The lift of a small robot works by turning a ball screw's nut. Design the pulley that hangs under this nut. Datum: the nut's lower end face, on the screw's axis.

- The nut's end is 32 across, with six M3 threads, 9 deep, on a 25 circle, the first at 30°.
- The 16 mm screw shaft passes through and slides up and down.
- Belt 264-3GT-9, 9 wide, with its middle 3.5 below the datum. The motor pulley has 36 teeth and two flanges; the shafts are 75 apart with the belt taut.

It transmits 0.97 N m at most, at up to 5,150 rpm, so it must run true. Screws go in from below. The robot works in dry rooms, and we build 300 a year.

Belt length and shaft distance settle the tooth count: (264 − 2 × 75) / 1.5 − 36 = 40 teeth, 37.4 mm over the tips. I turn it from toothed 3GT bar in 6061-T6, so no teeth have to be cut.

The track is 10 mm high. For the belt to lie where it should, the pulley has to reach 1.5 mm up over the nut's end. That overlap becomes a 32 mm recess, which centres the pulley on the nut, as 5,150 rpm requires. It leaves about 1.6 mm of metal under the tooth roots.

The bore is 17 mm, 0.5 mm clear of the shaft all round. Six M3 screws pass up from below, their heads sunk 3.5 mm. At 0.97 N m they share 78 N on their circle, so friction under the heads holds easily.

The motor pulley's flanges guide the belt, so this one needs none.

CAD program (CadQuery, mm):

```python
"""Screw nut pulley. Hangs under the screw nut's lower end, which lies at z = 8.5; z = 0 is the pulley's lower face."""

import math
import cadquery as cq

CLEARANCE = {3: 3.4, 4: 4.5, 5: 5.5, 8: 9}
COUNTERBORE = {3: 6, 4: 8, 5: 9.5}
BELT_PITCH = 3
BELT_CORD = 0.38
GROOVE_DEPTH, GROOVE_R, FLANK_R, FLANK_OFFSET, TIP_R = 1.14, 0.85, 1.52, 0.61, 0.25  # the 3GT tooth form
LIFT_BELT = dict(wide=9, driven=40)
NUT_SPIGOT, PULLEY_BORE, PULLEY_SINK = 1.5, 17, 3.5


def pitch_radius(teeth):
    return teeth * BELT_PITCH / math.tau


def tip_radius(teeth):
    return round(pitch_radius(teeth) - BELT_CORD, 2)


NUT_END_D = 32
NUT_END_PCD = 25
NUT_SCREWS = 6
LEAD_IN = 0.3


def polar(r, angle):
    return r * math.cos(angle), r * math.sin(angle)


def circle_of(pcd, count):
    """Holes on a bolt circle, half a step off the x axis."""
    return [polar(pcd / 2, (k + 0.5) * math.tau / count) for k in range(count)]


def face_width(belt):
    return belt["wide"] + 1


def toothed(teeth):
    """A 3GT pulley's outline: each groove is a root arc between two flank arcs, and the tips are rounded."""
    tip, turn = tip_radius(teeth), math.asin(FLANK_OFFSET / (FLANK_R - GROOVE_R))
    root = cq.Vector(tip - GROOVE_DEPTH + GROOVE_R, 0)
    reach = cq.Vector(*polar(1, turn))
    flank = root + reach * (FLANK_R - GROOVE_R)

    # The tip rounding touches the tip circle from inside and the flank arc from outside
    r, gap = tip - TIP_R, FLANK_R + TIP_R
    spread = math.acos((flank.Length**2 + r**2 - gap**2) / (2 * flank.Length * r))
    outward = cq.Vector(*polar(1, math.atan2(flank.y, flank.x) - spread))
    rounding = outward * r

    # One side of the groove from the tip to the root, then its mirror image, as radius and angle
    side = [outward * tip, flank + (rounding - flank) * (FLANK_R / gap), root - reach * GROOVE_R]
    side = [(p.Length, math.atan2(p.y, p.x)) for p in side]
    groove = side + [(d, -a) for d, a in reversed(side)]
    radii = [-tip, -TIP_R, FLANK_R, GROOVE_R, FLANK_R, -TIP_R]

    step = math.tau / teeth
    d, a = groove[-1]
    outline = cq.Workplane("XY").moveTo(*polar(d, a - step))
    for k in range(teeth):
        for (d, a), radius in zip(groove, radii):
            outline = outline.radiusArc(polar(d, a + k * step), radius)
    return outline.close()


high, screws = face_width(LIFT_BELT), circle_of(NUT_END_PCD, NUT_SCREWS)
pulley = (
    toothed(LIFT_BELT["driven"])
    .extrude(high)
    .faces(">Z")
    .workplane(origin=(0, 0, 0))
    .hole(PULLEY_BORE)
    .faces(">Z")
    .workplane(origin=(0, 0, 0))
    .hole(NUT_END_D, NUT_SPIGOT)
    .faces(">Z")
    .edges(cq.selectors.RadiusNthSelector(-2))
    .chamfer(LEAD_IN)
    .faces("<Z")
    .workplane(origin=(0, 0, 0))
    .pushPoints(screws)
    .cboreHole(CLEARANCE[3], COUNTERBORE[3], PULLEY_SINK)
)

result = pulley
```
